Four of these hold an air cylinder together, so 6,000 are needed a year.

- Datum: one of the cylinder's two end faces, which are 152 mm apart.
- At each end the rod screws into a sleeve nut with an M6 thread right through it. The nut's inner end lies 26.7 mm below the end face.
- The outer part of the same thread belongs to the user's M6 mounting screw, which may reach 16 mm below the face.
- Either nut may be run on first, as far as it will go.
- The rod passes a 6.6 mm hole in the middle of the cylinder.
- Pull: 3.5 kN when tightened, about 7.2 kN at 80 °C because the aluminium body grows more.
- Workshop air with oil mist.

The length is a share-out of the nuts' thread between this rod and the mounting screws. At 116 mm the rod starts 18 mm below each face and has 8.7 mm inside each nut.

It can also sit off centre. I stop each thread after 10.5 mm, so a nut can run on only 1.8 mm too far. The other nut then still holds 6.9 mm, or 6.1 mm after the 0.8 mm chamfer: one full diameter. The mounting screw keeps 16.2 mm of depth on the crowded side.

The hot pull of 7.2 kN on the 20.1 mm² of an M6 thread is 360 MPa, too much for soft steel. Bright-drawn C45 carries it and already has the right diameter, so only the ends are chamfered and threaded. Zinc plating guards it against rust.

The model, in OpenSCAD:

```openscad
// Tie rod, along z. z = 0 is its own end, 18 mm below the cylinder's end face.

$fn = 96;

THREAD_LEAD = 0.8;
TIE_D = 6;
TIE_L = 116;

rotate_extrude()
    polygon([
        [0, 0],
        [TIE_D / 2 - THREAD_LEAD, 0],
        [TIE_D / 2, THREAD_LEAD],
        [TIE_D / 2, TIE_L - THREAD_LEAD],
        [TIE_D / 2 - THREAD_LEAD, TIE_L],
        [0, TIE_L]
    ]);
```
